A toy bus needs two headlamps on its nose. They are for looks only and give no light.

- The ABS nose is flat around each lamp and 1.4 mm thick, with a ø1.86 mm through hole 11.3 mm from the middle of the bus.
- The flat runs from a grille frame, 8.7 mm from the middle, out to a rounded edge at about 13.2 mm.
- The bumper's face stands 0.7 mm ahead of the nose. The lamp may reach that plane but not pass it, so that the bumper takes the knocks.
- Children handle it, so it needs a smooth front that fingernails can't lift.
- It must read as a pale lamp against a yellow body.
- 400,000 a year.

The rounded edge of the nose is the tighter limit, 1.9 mm from the hole's centre. A 3.5 mm lamp stays about 0.15 mm inside it and sits flat all round.

It rises 0.7 mm, level with the bumper. The lower half of that height is a straight rim and the rest a low dome. A nail can catch on the 0.35 mm rim but can't get under it, as the back lies flat on the nose and the cement holds it there.

A ø1.8 mm peg on the back centres the lamp and leaves 0.03 mm a side for cement. It is 1.5 mm long, so it passes right through the wall, and its chamfered tip finds the hole.

Pale ABS bonds well to an ABS nose and needs no paint. The lamp is injection moulded and parted at its flat back, with the peg in one half and the dome in the other, so the tool needs no slide.

CAD program (build123d, mm):

```python
"""Headlamp."""

import math
from build123d import *

RIB_DRAFT = 0.6  # degrees on ribs, bosses and deep walls
LEAD_IN = 0.3
LAMP_D = 3.5
LAMP_HIGH = 0.7
TRIM_PEG = 1.8
TRIM_PEG_LONG = 1.5


def post(x, y, d, z0, z1, angle=RIB_DRAFT, tip=0, mouth=0):
    """A drafted boss, peg or core pin, d across at z0, with a chamfered tip or a flared mouth."""
    way, r = math.copysign(1, z1 - z0), d / 2
    end = r - abs(z1 - z0) * math.tan(math.radians(angle))
    start = [(r + mouth, z0), (r, z0 + way * mouth)] if mouth else [(r, z0)]
    finish = [(end, z1 - way * tip), (end - tip, z1)] if tip else [(end, z1)]
    return Pos(x, y) * turned([(0, z0), *start, *finish, (0, z1)])


def turned(outline, rounds=()):
    """A solid of revolution about z from (r, z) corners; rounds: (corner, radius)."""
    with BuildPart() as solid:
        with BuildSketch(Plane.XZ) as section:
            with BuildLine():
                Polyline(*outline, close=True)
            make_face()
            for corner, radius in rounds:
                fillet(section.vertices().sort_by_distance(corner)[0], radius)
        revolve(axis=Axis.Z)
    return solid.part


with BuildPart() as lamp:
    with BuildSketch(Plane.XZ):
        with BuildLine():
            Polyline((0, LAMP_HIGH), (0, 0), (LAMP_D / 2, 0), (LAMP_D / 2, LAMP_HIGH / 2))
            TangentArc((0, LAMP_HIGH), (LAMP_D / 2, LAMP_HIGH / 2), tangent=(1, 0))
        make_face()
    revolve(axis=Axis.Z)
    add(post(0, 0, TRIM_PEG, 0, -TRIM_PEG_LONG, 0, tip=LEAD_IN))

result = lamp.part
```
